- The fixed half of a 24.8 mm outrunner motor that hangs under a drone's arm. All depths run down from its mounting face.
- Four M2 screws on a 12 mm circle reach 2.7 mm past the face.
- Four lugs of the part above, 1.2 mm deep, enter between the screws, from radius 5.8 to 7.3.
- Two ball bearings, 3 x 7 x 3 mm: one flush with the face, one ending at 9.1 mm.
- Stator core: 9 mm bore, 4 mm long, starting at 4.9 mm, bonded on.
- The spinning bell, 24.8 mm across, begins at 3.4 mm.
- Three 1.3 mm wires must get out from the winding.
- Thrust 3.4 N, torque up to 0.048 N m, 33,000 rpm; dusty air, 0 to 40 °C.
- Yearly need: 8,000.

Bearing fits and a common axis make this a lathe part. It is turned from 7075-T6 bar in two chuckings; windows and threads follow on the mill, then black anodising with both bearing seats plugged. The seats are bored 0.012 mm under the bearings' 7 mm; a coat 0.01 mm thick, half of it growing outward, would take another 0.01 mm off their diameter and pinch the bearings.

A tube with a wall of about 1 mm carries the stator outside and the bearings inside. They are pressed in from opposite ends against a 5.8 mm step, which keeps them 3.1 mm apart. A 9.8 mm shoulder sets the stator's height.

Four arms carry the M2 threads, each in line with a screw. The windows between them let wires out and air in, and their inner ends take the lugs. Their 1.3 mm corners suit a small cutter. A thin rim, 0.9 mm deep, ends 0.4 mm short of the bell.

CAD program (CadQuery, mm):

```python
"""Motor base."""

import cadquery as cq

M2 = 2
MOTOR_PCD = 12
MOTOR_D, BASE_T, BASE_RIM_T, BASE_RIM_R, BOSS_R, BOSS_H = 24.8, 3, 0.9, 11.5, 8, 1.5
BASE_HUB_R, BASE_ARM = 5.7, [(4, 2.3), (7.6, 2.1), (12, 0.8)]
BEARING_D = 7
BEARING_W = 3
STEP_D = 5.8
TUBE_END, SHOULDER_D, GLUE = 9.1, 9.8, 0.04
STATOR_BORE = 9
STATOR_TOP = 4.9
BEARING_PRESS = 0.012
LEAD_IN = 0.3
MILL_R = 1.3


def base_windows():
    arm = [(r, -w) for r, w in BASE_ARM] + BASE_ARM[::-1]
    return (
        cq.Sketch()
        .circle(BASE_RIM_R)
        .circle(BASE_HUB_R, mode="s")
        .parray(0, 0, 360, 4)
        .polygon(arm + arm[:1], mode="s")
        .reset()
        .vertices()
        .fillet(MILL_R)
        .reset()
    )


seat, tube, rim, c = (BEARING_D - BEARING_PRESS) / 2, (STATOR_BORE - GLUE) / 2, BASE_T - BASE_RIM_T, LEAD_IN
base = (
    cq.Workplane("XZ")
    .polyline([
        (seat + c, 0), (BOSS_R - c, 0), (BOSS_R, -c), (BOSS_R, -BOSS_H), (BASE_RIM_R, -rim), (MOTOR_D / 2, -rim), (MOTOR_D / 2, -BASE_T),
        (SHOULDER_D / 2, -BASE_T), (SHOULDER_D / 2, -STATOR_TOP), (tube, -STATOR_TOP), (tube, c - TUBE_END), (tube - c, -TUBE_END),
        (seat + c, -TUBE_END), (seat, c - TUBE_END), (seat, BEARING_W - TUBE_END), (STEP_D / 2, BEARING_W - TUBE_END),
        (STEP_D / 2, -BEARING_W), (seat, -BEARING_W), (seat, -c),
    ])
    .close()
    .revolve(360, (0, 0, 0), (0, 1, 0))
    .cut(cq.Workplane("XY").placeSketch(base_windows()).extrude(-BASE_T))
    .copyWorkplane(cq.Workplane("XY"))
    .polarArray(MOTOR_PCD / 2, 0, 360, 4)
    .hole(M2, BASE_T)
)

result = base
```
